- Carries one leg servo, shaft down, on the deck of a small walking robot. The joint should stay visible.
- Datum: shaft axis, at the seat of the servo's ears. x runs along the case, z toward the deck.
- Servo: case 9.5 mm wide; ear holes for M2 at x = 8.5 and -19; tower 9.0 mm across (scatter 0.1) and 5 high on the axis; gear boss 5 mm across and 3 high at x = -5.5.
- The ear screws locate the servo; the tower must not.
- Deck: clear acrylic, 3 mm thick, with reamed holes of 12.5 mm on the axis and 4 mm at x = -12.5. These must set position and angle; acrylic cement holds the part down.
- The back of the servo's horn turns 8.6 mm from the seat and needs 1 mm of air under the deck.
- Worst load: 16 N sideways, 14.7 mm from the seat.
- Dry indoor use; 120 a year.

The horn decides the height: 8.6 less 1 of air and 3 of deck leaves 4.6 mm, so the body is 4.5.

Clear 6 mm acrylic is laser-cut to outline. Milling its deck side down leaves a 12.45 mm spigot and a 3.85 mm peg, both 1.5 high, for the two reamed holes. Spigot, peg and bore are milled, and the two M2 holes that locate the servo are drilled, in one set-up, so they keep their places to each other.

The bore is 9.3 mm, free of the largest tower, and a slot beside it clears the gear boss. Around the bore the body widens to 13.5 mm, which leaves a wall of 2.1; elsewhere it is as narrow as the servo.

The side load tips the case about its edge: 16 x 14.7 / 4.75 = 50 N on the two screws, some 34 N on the nearer. The M2 threads use the full 4.5 mm of the body to carry it.

The model, in FreeCAD:

```python
"""Servo pad. Lies like its servo: z = 0 is the seat of the ears, and spigot and peg point to the deck."""

import math

import FreeCAD as App
import Part
from FreeCAD import Vector

THICK = 6
M2 = 2
LEAD_IN = 0.4
HUB_HOLE, PEG_HOLE = 12.5, 4  # reamed in one jig, for each servo pad's spigot and peg
SERVO_W = 9.5
SERVO_MID = -5.25  # middle of the case, from the shaft
EAR_PITCH = 27.5
EAR_HOLES = (SERVO_MID + EAR_PITCH / 2, SERVO_MID - EAR_PITCH / 2)
TOWER_D = 9
IDLER_D = 5
IDLER_X = -5.5
PAD_L, PAD_H, PAD_EYE, PAD_NECK_R = EAR_PITCH + 6, 4.5, 13.5, 3
PAD_BORE, SPIGOT_D = TOWER_D + 0.3, HUB_HOLE - 0.05  # the moulded tower scatters by 0.1
PEG_D, PEG_X = PEG_HOLE - 0.15, -12.5  # clocks the pad
IDLER_ROOM = IDLER_D + 0.6
TOE_R = 0.8

ORIGIN, UP = Vector(0, 0, 0), Vector(0, 0, 1)


def upright_edges(shape):
    return [e for e in shape.Edges if e.BoundBox.ZLength > PAD_H / 2]


def keyhole(bore):
    """Room for the tower and the idler beside it, as one profile."""
    r = IDLER_ROOM / 2
    x = -math.sqrt((bore / 2) ** 2 - r ** 2)
    a, b = Vector(x, -r, 0), Vector(x, r, 0)
    c, d = Vector(IDLER_X, r, 0), Vector(IDLER_X, -r, 0)
    return Part.Face(Part.Wire([
        Part.Arc(a, Vector(bore / 2, 0, 0), b).toShape(),
        Part.LineSegment(b, c).toShape(),
        Part.Arc(c, Vector(IDLER_X - r, 0, 0), d).toShape(),
        Part.LineSegment(d, a).toShape(),
    ]))


blank = Part.makeBox(PAD_L, SERVO_W, PAD_H, Vector(SERVO_MID - PAD_L / 2, -SERVO_W / 2, 0))
blank = blank.makeFillet(TOE_R, upright_edges(blank))
blank = blank.fuse(Part.makeCylinder(PAD_EYE / 2, PAD_H)).removeSplitter()
necks = [e for e in upright_edges(blank) if abs(e.CenterOfMass.x) < PAD_EYE / 2]
blank = blank.makeFillet(PAD_NECK_R, necks)

# the seams of spigot and countersink are turned into the idler's slot
spigot = Part.makeCylinder(SPIGOT_D / 2, THICK - PAD_H, Vector(0, 0, PAD_H)).rotated(ORIGIN, UP, 180)
peg = Part.makeCylinder(PEG_D / 2, THICK - PAD_H, Vector(PEG_X, 0, PAD_H))
pad = blank.multiFuse([spigot, peg]).removeSplitter()

pad = pad.cut(keyhole(PAD_BORE).extrude(Vector(0, 0, THICK)))
countersink = Part.makeCone(PAD_BORE / 2 + LEAD_IN, PAD_BORE / 2 - LEAD_IN, 2 * LEAD_IN)
pad = pad.cut(countersink.rotated(ORIGIN, UP, 180))
for x in EAR_HOLES:
    pad = pad.cut(Part.makeCylinder(M2 / 2, THICK + 2, Vector(x, 0, -1)))

result = pad.removeSplitter()
Part.show(result)
```
